A small riderless bicycle needs the tube that joins its bottom bracket shell to its head tube; ten are built a year. Measured from the shell's axis, the tube's axis meets that of the head tube at 691.6 mm, at 59.7° and in the frame's plane. Both neighbours are welded aluminium tubes of 45 mm outside diameter, and the shell lies crosswise. A 2.6 kg battery is held on the upper side by M5 screws at 115 and 371 mm, and a 0.26 kg motor controller on the underside by M5 screws at 146 and 274 mm. The worst load is a 300 N rearward knock at the front axle, 498 mm below the joint with the head tube. Assume that this tube takes it alone. The bicycle works in rain.

The knock gives 300 x 0.498 = 149 N m at the front joint. A 40 x 2 tube has a section modulus of 2,160 mm³, so it sees 69 MPa. Welded 6061 yields at about 100 MPa beside the seam, which leaves some margin. 6061-T6 also suits the neighbours, as all three weld with the same filler.

Stock tube is sawn and notched at both ends, so that it lies on the 45 mm tubes without a wide gap to fill. The two notches are turned 90° to each other: the shell lies across the frame and the head tube in its plane. The tips of each notch are sawn off blunt, since thin points would melt under the torch.

A 2 mm wall holds only two and a half turns of M5 thread. Each screw therefore gets a 7 mm hole for a rivet nut, drilled through the near wall only.

The model, in FreeCAD:

```python
"""Down tube."""

import math
import FreeCAD as App
import Part
from FreeCAD import Vector

RIVET_NUT_HOLE = 7
WHEEL_R = 330
WHEELBASE = 1130
HEAD_ANGLE = 70
FORK_OFFSET = 42
BRACKET_X, BRACKET_Z = -462, 296
HEAD_D = 45
DOWN_D, DOWN_WALL, DOWN_S = 40, 2, 545
SHELL_D = 45
BATTERY_BOSSES, CONTROLLER_BOSSES = (115, 371), (146, 274)  # up the down tube


def sin(angle):
    return math.sin(math.radians(angle))


def cos(angle):
    return math.cos(math.radians(angle))


RAKE = 90 - HEAD_ANGLE
HEAD = App.Placement(Vector(-WHEELBASE + FORK_OFFSET * cos(RAKE), 0, WHEEL_R - FORK_OFFSET * sin(RAKE)),
                     App.Rotation(Vector(0, 1, 0), RAKE))
BRACKET = Vector(BRACKET_X, 0, BRACKET_Z)


def bored(d, depth, x, side):
    """A plain hole from the tube's axis out through the wall on one side."""
    return Part.makeCylinder(d / 2, depth, Vector(x, 0, 0), Vector(0, 0, side))


def tube_section(d, wall, length):
    """A round tube along X."""
    tube = Part.makeCylinder(d / 2, length).cut(Part.makeCylinder(d / 2 - wall, length))
    tube.Placement = App.Placement(Vector(0, 0, 0), App.Rotation(Vector(1, 1, 1), 120))
    return tube


def ear(d, meets):
    """How far from the other tube's axis a coped end is sawn off, which leaves its ears blunt."""
    return round(math.sqrt(meets**2 - d**2) / 2 + 1.5, 1)


def cope(tube, frame, d, meets):
    """Cuts the end of a tube to lie on another one: Z is the axis of that tube, X points away from the tube's body."""
    other = Part.makeCylinder(meets / 2, 6 * meets, Vector(0, 0, -3 * meets))
    saw = Part.makeBox(2 * meets, 2 * meets, 6 * meets, Vector(-ear(d, meets), -meets, -3 * meets))
    for tool in (other, saw):
        tool.Placement = frame
        tube = tube.cut(tool)
    return tube


HEAD_AXIS = HEAD.Rotation.multVec(Vector(0, 0, 1))
RUN = HEAD.multVec(Vector(0, 0, DOWN_S)) - BRACKET
DOWN_L = RUN.Length
LEAN = math.degrees(math.asin(RUN.dot(HEAD_AXIS) / DOWN_L))  # of the head tube, from square to the down tube
DOWN_COPES = [
    (App.Placement(Vector(0, 0, 0), App.Rotation(Vector(0, 0, 1), 180) * App.Rotation(Vector(1, 0, 0), 90)), SHELL_D),
    (App.Placement(Vector(DOWN_L, 0, 0), App.Rotation(Vector(0, 1, 0), LEAN)), HEAD_D),
]

tube = tube_section(DOWN_D, DOWN_WALL, DOWN_L + DOWN_D / 2)
for frame, meets in DOWN_COPES:
    tube = cope(tube, frame, DOWN_D, meets)
for bosses, side in ((BATTERY_BOSSES, 1), (CONTROLLER_BOSSES, -1)):
    for x in bosses:
        tube = tube.cut(bored(RIVET_NUT_HOLE, DOWN_D, x, side))

result = tube.removeSplitter()
Part.show(result)
```
